- Three panel switches must stay on a vehicle's frame when the hood in front of them slides off, horizontally outward. This part holds them.
- Datum: the centre line of the top face of a level 40 x 40 mm frame tube; distances are outward and up.
- Hood: 1.5 mm skin, 60° from level, leaning back toward the frame. Its outer face passes 47.8 out, 80 up.
- Hood window: 228 mm wide; along the slope it runs from 30 below that point to 42 above.
- Switches: in a row through that point, square to the skin, with 22 mm necks. The main switch is 33 mm from one window side, the brake release 90 further on, the reset 80 beyond that.
- Behind their panel they need up to 60 mm.
- No gap may show through the window.
- Worked by hand, indoors. Yearly need: 100.

One bent strip does the job: a sloping face for the switches, a leg back to the frame and a foot on the tube. It is 2 mm DC01 sheet, cut by laser and bent twice, by about 78° and 42°, then welded on and coated with the frame.

The face lies parallel to the hood, 2.5 mm behind its skin, so the hood slides off without rubbing. It is 248 x 92 mm, 10 mm more than the window on every side, which hides the gap. Three 22.5 mm holes take the switch necks.

The leg runs back from the face's lower edge, under the switches, and leaves their 60 mm of depth free. The foot is 24 mm long and lies wholly on the 40 mm tube, so it can be welded along its edges.

CAD program (CadQuery, mm):

```python
"""Switch bracket. The brief's datum, the centre line of the tube's top face, runs along X at y = -638, z = 265; outward is -Y and up is +Z."""

import math
import cadquery as cq


def folded(path, t, radius, x0, x1):
    """Bent sheet: it lies left of the path (y, z), and runs from x0 to x1. All bends turn left, with the same inside radius."""
    corners = [cq.Vector(*p) for p in path]
    normals = [cq.Vector(-(b - a).y, (b - a).x).normalized() for a, b in zip(corners, corners[1:])]
    right, left = [], []
    for k, b in enumerate(corners):
        n, m = normals[max(k - 1, 0)], normals[min(k, len(normals) - 1)]
        other = b + (n + m) * (t / (1 + n.dot(m)))
        right.append((b.x, b.y))
        left.append((other.x, other.y))
    sheet = cq.Workplane("YZ", origin=(x0, 0, 0)).polyline(right + left[::-1]).close().extrude(x1 - x0)
    for bends, r in ((right[1:-1], radius + t), (left[1:-1], radius)):
        for y, z in bends:
            sheet = sheet.edges(cq.selectors.NearestToPointSelector(((x0 + x1) / 2, y, z))).fillet(r)
    return sheet


SKIN = 1.5
TUBE = 40
END_TOP = 265
END_Y = 638
RIM_Z = 540
HOOD_FLAT = 400
HOOD_R = 300
HOOD_ANGLE = 60
HOOD_KNEE = HOOD_FLAT + HOOD_R * math.tan(math.radians(HOOD_ANGLE / 2))
BUTTON_HOLE = 22.5
WALL_Y = END_Y + TUBE / 2
CONTROL_X, CONTROL_Z, SWITCH_T = (130, 220, 300), 345, 2
SLOPE = cq.Plane(
    origin=(0, -HOOD_KNEE, RIM_Z),
    xDir=(1, 0, 0),
    normal=(0, -math.sin(math.radians(HOOD_ANGLE)), math.cos(math.radians(HOOD_ANGLE))),
)
SWITCH_FACE = cq.Plane(
    origin=SLOPE.toWorldCoords((0, (CONTROL_Z - RIM_Z) / math.sin(math.radians(HOOD_ANGLE)), -SKIN - 2.5)),
    xDir=(1, 0, 0),
    normal=SLOPE.zDir,
)
CONTROLS = [(-x, 0) for x in CONTROL_X]
HOOD_WINDOW, WINDOW_LAP = (-CONTROL_X[-1] - 25, -CONTROL_X[0] + 33, -30, 42), 10

x0, x1, low, high = HOOD_WINDOW
top, knee = (SWITCH_FACE.toWorldCoords((0, y, 0)) for y in (high + WINDOW_LAP, low - WINDOW_LAP))
bracket = folded(
    [(top.y, top.z), (knee.y, knee.z), (-WALL_Y + 4, END_TOP), (-END_Y + 8, END_TOP)],
    SWITCH_T,
    SWITCH_T,
    x0 - WINDOW_LAP,
    x1 + WINDOW_LAP,
)
holes = cq.Workplane(SWITCH_FACE).pushPoints(CONTROLS).circle(BUTTON_HOLE / 2).extrude(-SWITCH_T)

result = bracket.cut(holes)
```
